A small two-wheeled line-following car needs a circuit board that is also its chassis, soldered by pupils with through-hole parts. Measure from the axle line and the centre line. Two gearboxes, 19 mm wide, lie against the underside with their middles 16.9 mm to each side. Steel brackets hold them 20.6 mm ahead: uprights 10.6 x 1 mm pass the board along both sides of each gearbox and bend, with a 0.5 mm inside radius, into tabs that lie on the board over it, and the inner ones carry 3.5 mm collars that stand 0.8 mm toward it. The 40 mm wheels begin 34 mm out and rise past the board, whose underside is 11.3 mm above the axle. An M5 skid bolt goes 64.6 mm ahead, photoresistors 61.8 mm ahead and 9.7 mm out, and two 1.2 mm battery leads through the rear. Someone may press 50 N midway between axle and bolt. The car must fit a 120 x 95 mm tray; 50,000 are needed yearly.

The board has to be circuit and beam at once, so it is 1.6 mm FR4, etched, drilled and routed. Pressing 50 N midway gives 50 x 64.6 / 4 = 808 N mm. The slotted section keeps about 46 mm of width, so the stress is some 41 MPa, far below what FR4 bears.

The waist is 56.4 mm wide, which leaves 5.8 mm to each wheel. Behind the wheels the board widens again to 72.4 mm, which makes room for the lead hole 28.4 mm out.

Outer uprights sit in shallow edge notches and inner ones in slots, with 0.1 mm each side so the brackets locate the drives. Each slot has a 4.5 mm wide bay that lets the collars through. The corners of slots and notches have a 0.5 mm radius for the router.

The skid hole is 5.3 mm, the lead hole 3.2 mm, and component holes 0.8 to 1.0 mm.

CAD program (CadQuery, mm):

```python
"""Board. x runs ahead from the axle line and y to the left from the centre line; z = 0 is the underside, 11.3 mm above the axle."""

import math
import cadquery as cq

RIGHT, LEFT = -1, 1
SIDES = (RIGHT, LEFT)
DRIVE_Y = 16.9
BOX_HALF = 9.5
MOUNT_X = 20.6
MOUNT_SCREW_D = 2.5
BRACKET_T = 1
BRACKET_BEND = 0.5
UPRIGHT_W = 10.6
COLLAR_D = MOUNT_SCREW_D + BRACKET_T
COLLAR_L = 0.8
BOARD_T = 1.6
BOARD_REAR, BOARD_NOSE, STRIP_FRONT = -30.7, 74.3, -21.6
BOARD_HALF, WAIST_HALF, BOARD_CORNER = 36.2, 28.2, 1.2
NOSE_R, SHOULDER_X, SHOULDER_R = 51.5, 59, 12
NOTCH_PLAY, SLOT_PLAY, ROUTER_R = 0.1, 0.25, 0.5  # beside and behind an upright
SKID_X, SKID_HOLE = 64.6, 5.3
LEAD_HOLE_AT, LEAD_HOLE = (-26.4, -28.4), 3.2
CHIP_X, POWER_LAMP_X, SWITCH_X = 36.4, 55.9, -26.2
BASE_RESISTOR_X, POWER_RESISTOR_X = (46.6, 43.6), 51
TRANSISTOR_AT, CAPACITOR_AT, TRIMMER_AT = (46.3, 7.4), (66.9, 16.2), (-25.1, 21.8)
SIDE_LAMP_AT, FLOOR_LAMP_AT, SENSOR_AT = (59.6, 31.6), (68.9, 9.4), (61.8, 9.7)
PULL_UP_AT, DIVIDER_AT = (54.2, 9.2), (57.7, 9.2)
SIDE_LAMP_RESISTOR_AT, FLOOR_LAMP_RESISTOR_AT = (57.6, 19.8), (61.2, 19.8)
PITCH, SENSOR_PITCH, CAPACITOR_PITCH, TRIMMER_PITCH = 2.54, 3.4, 2, 5
SWITCH_ROWS = 5
SWITCH_PITCH = 2.5


def on_side(place, side):
    return place[0], side * place[1]


def both(x, y):
    return [(x, side * y) for side in SIDES]


PINS = {
    "resistor": ([(-1.5 * PITCH, 0), (1.5 * PITCH, 0)], 0.8),
    "lamp 5": ([(-PITCH / 2, 0), (PITCH / 2, 0)], 0.9),
    "lamp 3": ([(-PITCH / 2, 0), (PITCH / 2, 0)], 0.9),
    "capacitor": ([(-CAPACITOR_PITCH / 2, 0), (CAPACITOR_PITCH / 2, 0)], 0.8),
    "transistor": ([(-PITCH, 0), (0, 0), (PITCH, 0)], 0.8),
    "photoresistor": ([(-SENSOR_PITCH / 2, 0), (SENSOR_PITCH / 2, 0)], 0.8),
    "trimmer": ([(-TRIMMER_PITCH / 2, TRIMMER_PITCH / 2), (0, -TRIMMER_PITCH / 2), (TRIMMER_PITCH / 2, TRIMMER_PITCH / 2)], 1.0),
    "socket": ([(-row * 1.5 * PITCH, row * (1.5 - k) * PITCH) for row in (1, -1) for k in range(4)], 0.8),
    "switch": ([(row * SWITCH_ROWS / 2, k * SWITCH_PITCH) for row in (-1, 1) for k in (-1, 0, 1)], 0.9),
}
PARTS = {
    "U1": ("socket", (CHIP_X, 0), -90),
    "SW1": ("switch", (SWITCH_X, 0), 0),
    "D3": ("lamp 5", (POWER_LAMP_X, 0), 180),
    "R9": ("resistor", (BASE_RESISTOR_X[0], 0), -90),
    "R10": ("resistor", (BASE_RESISTOR_X[1], 0), 90),
    "R15": ("resistor", (POWER_RESISTOR_X, 0), 90),
}
for n, side in enumerate(SIDES):
    PARTS |= {
        f"Q{1 + n}": ("transistor", on_side(TRANSISTOR_AT, side), 90 - 90 * side),
        f"RV{1 + n}": ("trimmer", on_side(TRIMMER_AT, side), 90 + 90 * side),
        f"C{1 + n}": ("capacitor", on_side(CAPACITOR_AT, side), 0),
        f"D{1 + n}": ("lamp 3", on_side(SIDE_LAMP_AT, side), -90 * side),
        f"D{4 + n}": ("lamp 5", on_side(FLOOR_LAMP_AT, side), 180),
        f"R{3 + n}": ("resistor", on_side(PULL_UP_AT, side), 90 * side),
        f"R{5 + n}": ("resistor", on_side(FLOOR_LAMP_RESISTOR_AT, side), 90 * side),
        f"R{7 + n}": ("resistor", on_side(DIVIDER_AT, side), 90 * side),
        f"R{11 + n}": ("resistor", on_side(SIDE_LAMP_RESISTOR_AT, side), 90 * side),
        f"R{13 + n}": ("photoresistor", on_side(SENSOR_AT, side), 90 * side),
    }


def seat(reference):
    _, place, angle = PARTS[reference]
    return cq.Location((*place, 0), (0, 0, 1), angle)


def pins(reference):
    return [(seat(reference) * cq.Location((*pin, 0))).toTuple()[0] for pin in PINS[PARTS[reference][0]][0]]


def rounded_slots(width, length, y):
    return (
        cq.Workplane("XY")
        .pushPoints(both(MOUNT_X, y))
        .rect(width, length)
        .extrude(BOARD_T)
        .edges("|Z")
        .fillet(ROUTER_R)
    )


def board_blank():
    nose_centre = BOARD_NOSE - NOSE_R
    tip_y = math.sqrt(NOSE_R**2 - (SHOULDER_X - nose_centre) ** 2)
    flare = math.sqrt(SHOULDER_R**2 - (WAIST_HALF + SHOULDER_R - tip_y) ** 2)
    nose_angle = math.atan2(tip_y, SHOULDER_X - nose_centre) / 2
    notch_w, bend_room, inner = UPRIGHT_W + 2 * NOTCH_PLAY, BRACKET_BEND + NOTCH_PLAY, DRIVE_Y - BOX_HALF
    slot_from, bay_to = inner - BRACKET_T - SLOT_PLAY, inner + COLLAR_L + 2 * SLOT_PLAY
    strip_corners = cq.selectors.BoxSelector(
        (BOARD_REAR - 1, 1, -1), (STRIP_FRONT + 1, BOARD_HALF + 1, BOARD_T + 1)
    )
    blank = (
        cq.Workplane("XY")
        .moveTo(BOARD_REAR, 0)
        .lineTo(BOARD_REAR, BOARD_HALF)
        .lineTo(STRIP_FRONT, BOARD_HALF)
        .lineTo(STRIP_FRONT, WAIST_HALF)
        .lineTo(SHOULDER_X - flare, WAIST_HALF)
        .tangentArcPoint((SHOULDER_X, tip_y), relative=False)
        .threePointArc(
            (nose_centre + NOSE_R * math.cos(nose_angle), NOSE_R * math.sin(nose_angle)),
            (BOARD_NOSE, 0),
        )
        .close()
        .extrude(BOARD_T)
        .edges("|Z")
        .edges(strip_corners)
        .fillet(BOARD_CORNER)
        .edges("|Z")
        .edges(">Y")
        .fillet(BOARD_CORNER)
        .mirror("XZ", union=True)
    )
    blank = blank.cut(rounded_slots(notch_w, 6, DRIVE_Y + BOX_HALF - bend_room + 3))
    for width, to in ((notch_w, inner + bend_room), (COLLAR_D + 2 * ROUTER_R, bay_to)):  # slots for the inner brackets, with a bay under the tab that passes the collars
        blank = blank.cut(rounded_slots(width, to - slot_from, (slot_from + to) / 2))
    return blank


board = (
    board_blank()
    .cut(cq.Workplane("XY").center(SKID_X, 0).circle(SKID_HOLE / 2).extrude(BOARD_T))
    .cut(cq.Workplane("XY").center(*LEAD_HOLE_AT).circle(LEAD_HOLE / 2).extrude(BOARD_T))
)
for reference, (kind, _, _) in PARTS.items():
    board = board.cut(cq.Workplane("XY").pushPoints(pins(reference)).circle(PINS[kind][1] / 2).extrude(BOARD_T))

result = board
```
